This plate closes the charging end of a transporter and carries what sits there; positions are x from the centreline and z from the floor, in mm. It reaches from z 180 to 734, 2,280 wide below z 582 and 2,600 above. A flush door, 6.35 thick, fills x 215 to 957, z 255 to 615, and shuts with a 2.4 foam strip against a frame directly behind the plate; its hinges take M6 at x 983, z 301, 345, 525 and 569. A charging block takes M8 at 165 and 65 either way from (-428, 431), with live parts behind it within 142 x 86 and a 22 switch at (-563, 431); the charger pushes with 400 N. A socket body, 62 x 28, sits at (-815, 390) with M5 44 to each side, a laser shelf takes M6 at (15, 605) and (85, 605) with a 22 lead hole at (50, 660), and a 16 button sits at (505, 238). Twelve a year.

Thickness is settled by the door. In a 7.94 mm plate, a flush door of 6.35 stops 1.59 mm short of the frame behind, which squeezes the 2.4 mm foam by a third. The same plate gives an M8 screw one diameter of thread, so the block needs no nuts behind it.

S355 is laser-cut to the full outline, with the wide band at the top in one piece with the rest. The door's cut-out leaves a 2 mm seam all round and has 8 mm corner radii.

Behind the charging block is a window of 180 x 114, which keeps the steel at least 14 mm from the live parts. The socket's window, 64 x 30, has 1 mm to spare on each side.

The screw holes are drilled and tapped after the plate is welded into the body, since welding would pull finished holes out of place.

The model, in CadQuery:

```python
"""Front plate, drawn flat: y is the height above the floor, and the outer face is on top."""

import cadquery as cq

width = 2600
height = 750
belly = 180  # underside above the floor
side_x = width / 2
skin_t = 7.94
deck_t = 15.88
soffit = height - deck_t
corner_cut = 100
corner_leg = 60
edge_beam_h = 152.4
rim_z = soffit - edge_beam_h
seam = 2
cover_r = 6
door_x, door_z = (215, 957), (255, 615)
door_mid = sum(door_z) / 2
hinge_x = 958
hinge_zs = (door_mid - 112, door_mid + 112)
hinge_screws = [(25, -22), (25, 22)]
block_at = (-428, 431)
block_screws = [(u, v) for u in (-165, 165) for v in (-65, 65)]
bar_pitch = 64
bar_screw_x = 60
dock_at = (-135, 0)
socket_at = (-815, 390)
socket_poles = 40
socket_screw_x = 44
reset_at = (505, 238)
lidar_x = 50
lidar_z = 645
lidar_lead_z = 660
shelf_screws = [(-35, -40), (35, -40)]
lead_d = 22


def shifted(points, origin):
    return [(origin[0] + u, origin[1] + v) for u, v in points]


def window(middle, size, r):
    return (
        cq.Workplane("XY", origin=(middle[0], middle[1], 0))
        .rect(*size)
        .extrude(skin_t)
        .edges("|Z")
        .fillet(r)
    )


end_screws = [p for z in hinge_zs for p in shifted(hinge_screws, (hinge_x, z))] + shifted(shelf_screws, (lidar_x, lidar_z))
socket_screws = shifted([(-socket_screw_x, 0), (socket_screw_x, 0)], socket_at)

half = side_x - corner_cut - corner_leg
door_middle = (sum(door_x) / 2, door_mid)
door_size = (door_x[1] - door_x[0] + 2 * seam, door_z[1] - door_z[0] + 2 * seam)

front = (
    cq.Workplane("XY")
    .polyline([
        (-half, belly),
        (half, belly),
        (half, rim_z),
        (side_x, rim_z),
        (side_x, soffit),
        (-side_x, soffit),
        (-side_x, rim_z),
        (-half, rim_z),
    ])
    .close()
    .extrude(skin_t)
    .cut(window(door_middle, door_size, cover_r + seam))
    .cut(window(block_at, (2 * bar_screw_x + 60, bar_pitch + 50), 12))
    .cut(window(socket_at, (socket_poles + 24, 30), 8))
)

for points, d in [
    (end_screws, 6),
    ([(lidar_x, lidar_lead_z)], lead_d),
    ([reset_at], 16),
    (shifted(block_screws, block_at), 8),
    (shifted([dock_at], block_at), 22),
    (socket_screws, 5),
]:
    front = front.pushPoints(points).circle(d / 2).cutThruAll()

result = front
```
